Behind a robot's front cover sit a floor camera and an ultrasonic module, and one part must carry both. Datum: the camera's axis on the cover's outer face; depths run inward.

- The cover is 3 mm thick and bowed to 1,300 mm radius.
- A trim plate outside sends two 6 mm bosses through the cover at x ±26, down to 8.5 mm depth, with pilot holes for 2.9 mm tapping screws. These screws must hold trim plate, cover and this part together.
- Camera board: 32 x 32 mm, front at 13 mm depth, holes at (-13, 13) and (13, -13), barrel 19.4 mm.
- Ultrasonic board: front at 13 mm depth, holes at (±19, 44); its 16 mm transducers at (±13, 58) pass the part.
- A cable clip at (31, 40), depth 13 mm.
- 300 a year, no tooling.

Five posts, two deep collars and a bowed face in one small part, 300 times a year: that suits sintered PA12, which needs no tool.

The base is a 3 mm plate, 72 mm wide and about 71 mm high, whose front follows the cover's inner curve so that it clamps flat. It ends 48.75 mm above the axis, just below the ultrasonic transducers.

Five 6 mm posts reach to 13 mm depth for the two boards and the clip, each with a 2.3 mm pilot hole. Round the trim plate's bosses stand 11 mm collars with 6.5 mm bores, 11.5 and 9.7 mm deep from the datum. The bosses end at 8.5 mm. Sintered PA12 strays by about 0.3 mm, and a cover slightly under 3 mm takes more, so in bores 8.7 mm deep, with only 0.2 mm to the bottom, a boss could touch bottom and leave the cover loose. At 9.7 mm there is 1.2 mm of room, and 6.5 mm of a 9.5 mm screw still goes into the boss. A floor of 1.8 mm is left under each screw head. A 20 mm hole passes the camera's barrel.

CAD program (CadQuery, mm):

```python
"""Sensor holder. Behind the cover, whose wall is called skirt here; its two screws clamp the cover against the trim plate.

The origin is the brief's datum. z points outward, so depths are negative; y points up, and x to the right as seen from outside.
Only SKIRT_Z, SENSOR_Z and the functions' z are heights above the floor.
"""

import math
import cadquery as cq

CLEAR = {3: 3.4, 4: 4.5, 5: 5.5, 6: 6.6, 8: 9, 12: 13}  # ISO 273 clearance holes
BOSS_D, PILOT_D, PILOT_DEEP = 6, 2.3, 9.5  # bosses for 2.9 tapping screws
END_BOW = 1300
SKIRT_Z, SKIRT_DRAFT, SHELL_T = 56, 3, 3
SENSOR_Z = 102
SENSOR_W = 72
SENSOR_H = 44
SENSOR_BOSS_X = 26
LENS_HOLE = 20
SONAR_HOLE = 16.5
SONAR_UP = 58
HOLDER_T, MODULE_BACK = 3, 13
MODULE_SCREWS = [(-13, 13), (13, -13)]
SONAR_SCREWS = [(-19, 44), (19, 44)]
SHELL_CLIP = (31, 40)


def tan(degrees):
    return math.tan(math.radians(degrees))


def skirt_in(z):
    """How far the drafted skirt has drawn in at a height."""
    return (z - SKIRT_Z) * tan(SKIRT_DRAFT)


SENSOR_BOSSES = [(-SENSOR_BOSS_X, 0), (SENSOR_BOSS_X, 0)]


def wall_curve(z, depth=0):
    """What lies behind the bowed end of the skirt, or behind a face at a depth in it, in the end's own plane."""
    radius = END_BOW - skirt_in(z)
    return (
        cq.Workplane("XZ")
        .workplane(offset=-100)
        .center(0, -radius)
        .circle(radius - depth)
        .extrude(200)
    )


top = SONAR_UP - SONAR_HOLE / 2 - 1
screws = [*MODULE_SCREWS, *SONAR_SCREWS, SHELL_CLIP]

holder = (
    cq.Workplane("XY", origin=(0, (top - SENSOR_H / 2) / 2, -SHELL_T))
    .rect(SENSOR_W, top + SENSOR_H / 2)
    .extrude(-HOLDER_T)
    .edges("|Z")
    .fillet(4)
)
holder = (
    holder.copyWorkplane(cq.Workplane("XY", origin=(0, 0, -SHELL_T)))
    .pushPoints(SENSOR_BOSSES)
    .circle(BOSS_D / 2 + 2.5)
    .extrude(-(PILOT_DEEP + 2 - SHELL_T))
)
holder = (
    holder.copyWorkplane(cq.Workplane("XY", origin=(0, 0, -MODULE_BACK)))
    .pushPoints(screws)
    .circle(BOSS_D / 2)
    .extrude(MODULE_BACK - SHELL_T - 1)
)
holder = (
    holder.copyWorkplane(cq.Workplane("XY"))
    .pushPoints(screws)
    .hole(PILOT_D)
    .pushPoints(SENSOR_BOSSES)
    .cboreHole(CLEAR[3], BOSS_D + 0.5, PILOT_DEEP + 0.2)  # 1.2 deeper than the trim plate's bosses
    .pushPoints([(0, 0)])
    .hole(LENS_HOLE)
)

result = holder.intersect(wall_curve(SENSOR_Z, SHELL_T))
```
